- Covers a servo that lies on its side in a foam wing or tail panel, flush with the underside. The servo's arm sticks out through it.
- Datum: servo shaft axis and the plane in which the arm swings.
- Seat in the foam: 57.4 x 45.4 mm, about 1 mm deep, corners 3.2 mm. It runs from 18 mm behind to 39 mm ahead of the shaft, and from 9 mm on one side of the arm's plane to 36 mm on the other. The ledge is at least 3 mm wide.
- The arm is 1.6 mm thick and about 6 mm wide, and swings up to 38° either way. The cover's outer face lies 7.5 mm from the shaft's axis.
- Left and right panels are mirror images.
- It must come off for a servo change, and survive grit and stubble on landing.
- 8,000 a year.

A flat lid with one slot is a job for sheet and a steel-rule die. Polycarbonate 1 mm thick fills the seat's depth and bends under a stone where a brittle sheet would crack.

The outline is 57 x 45 mm with 3 mm corners, 0.2 mm inside the seat all round. The ledge gives room for double-sided tape, which peels when the servo has to be changed.

The slot is 24 x 4 mm, centred on the shaft. At 38° the arm's middle crosses the outer face 7.5 x tan 38° = 5.9 mm from centre. Half the arm's slanted width adds about 4 mm, so it needs 10 mm and has 12. Sideways there is 1.2 mm on each side of the arm. Ahead of the arm and behind it the slot stands open, about 9 x 4 mm each at mid-travel, so grit can enter and jam the arm. After each landing the slot must be looked into and cleared, and the control surface moved through its full travel before the next flight.

The piece has no top or bottom, so turned over it fits the opposite panel. One die serves all four places.

CAD program (CadQuery, mm):

```python
"""Servo cover. x runs forward, with the servo's shaft at x = 60; the arm swings in the plane y = 0; z = 0 is one face of the sheet."""

import cadquery as cq

LINK_L = 60
SERVO_COVER, COVER_T = (42, 99, -9, 36), 1


def window(a0, a1, b0, b1, r, thick):
    """A rectangular plate from z = 0, with its corners rounded."""
    return (
        cq.Workplane("XY")
        .box(a1 - a0, b1 - b0, thick, centered=False)
        .translate((a0, b0, 0))
        .edges("|Z")
        .fillet(r)
    )


cover = window(*SERVO_COVER, 3, COVER_T)
slot = window(LINK_L - 12, LINK_L + 12, -2, 2, 1.5, COVER_T)

result = cover.cut(slot)
```
